Each half of a drone's wing has a foam bay in its underside, 140 x 70 mm and 23 mm deep, for motor electronics. From the bay's centre at the underside, with x outboard, two controllers of 19 x 56 x 8 mm lie along x at x 14, y ±21; their tops sit 6 mm up so that their fins reach the air below. A circuit board 60 x 17 mm hangs between them, its upper face 18.5 mm up, on M2.5 screws at x -2 and 30. Two power plugs at x -50, y ±21 have their tops 15.2 mm up. A cover closes the bay with four 2.2 mm tapping screws on 130 x 62 mm. The part that holds all this must work in 50 °C air, with 22 A through each controller. The yearly number is 400.

Four heights have to be held from one soft foam roof, and foam takes no screws. A frame glued to that roof provides them all. It is printed in PA12 powder, since the shelves lie under parts of the roof and would need side actions in a mould.

The roof plate is only 1.5 mm thick, with a 1.2 mm rim 7 mm deep that beds in the bay. Three large windows lighten it. The two 11 mm bars left between them stand where the board's screws are, and carry 7 mm bosses for heat-set inserts.

Each controller is bonded under a shelf 36 mm long at 6 mm height, and each power plug under an 8 mm one at 15.2 mm. All hang from side walls 1.5 mm thick, which leaves the middle open for the board and its wires.

Four 6 mm posts run the full 23 mm down to the cover, with 1.7 mm pilots 9.5 mm deep for its screws.

The model, in CadQuery:

```python
"""Terminal frame. Glued under the bay's roof; the board hangs between the shelves of the two lift controllers and their plugs."""

import cadquery as cq

SIDES = {1: "Left", -1: "Right"}
M2_5_CLEAR = 2.9
M2_5_INSERT = 3.5
TAPPING_L = 9.5
TAPPING_PILOT = 1.7
TAPPING_BOSS = 6
DUCT_H = 23
TERMINAL_BAY = (140, 70)
TERMINAL_POSTS = (130, 62)
TERMINAL_RIM = 7
TERMINAL_HOLES = [(-16, 0), (16, 0)]
TERMINAL_Z = 18.5
LIFT_ESC, LIFT_ESC_X, LIFT_ESC_Y, LIFT_ESC_Z = (19, 56, 8), 14, 21, 6  # in the terminal bay, fins in the air under the wing
COUPLER_X, COUPLER_Z, COUPLER_T = -50, 11, 8.4  # XT60 pair on each lift controller's feed


def slab(width, length, z0, z1, corner, x=0, y=0):
    return cq.Workplane("XY", origin=(x, y, z0)).rect(width, length).extrude(z1 - z0).edges("|Z").fillet(corner)


roof, edge = DUCT_H - 1.5, LIFT_ESC_Y + LIFT_ESC[0] / 2
part = slab(*TERMINAL_BAY, DUCT_H - TERMINAL_RIM, DUCT_H, 3)
part = part.cut(slab(*(size - 2.4 for size in TERMINAL_BAY), 0, roof, 1.8))
for x, length in ((-36, 56), (LIFT_ESC_X, 22), (50, 28)):
    part = part.cut(slab(length, 54, 0, DUCT_H, 5, x))

for x, half, z in ((LIFT_ESC_X, 18, LIFT_ESC_Z), (COUPLER_X, 4, COUPLER_Z + COUPLER_T / 2)):
    shelf = [(edge - 16, z), (edge, z), (edge, roof), (edge - 1.5, roof), (edge - 1.5, z + 1.5), (edge - 16, z + 1.5)]
    for way in SIDES:
        outline = [(way * y, high) for y, high in shelf]
        part = part.union(cq.Workplane("YZ", origin=(x - half, 0, 0)).polyline(outline).close().extrude(2 * half))

posts = cq.Workplane("XY").rarray(*TERMINAL_POSTS, 2, 2)
part = part.union(posts.circle(TAPPING_BOSS / 2).extrude(DUCT_H))
part = part.cut(posts.circle(TAPPING_PILOT / 2).extrude(TAPPING_L))

holes = cq.Workplane("XY", origin=(LIFT_ESC_X, 0, TERMINAL_Z)).pushPoints(TERMINAL_HOLES)
part = part.union(holes.circle(M2_5_INSERT).extrude(DUCT_H - TERMINAL_Z))
part = part.cut(holes.circle(M2_5_CLEAR / 2).extrude(DUCT_H - TERMINAL_Z))
part = part.cut(holes.circle(M2_5_INSERT / 2).extrude(4))

result = part
```
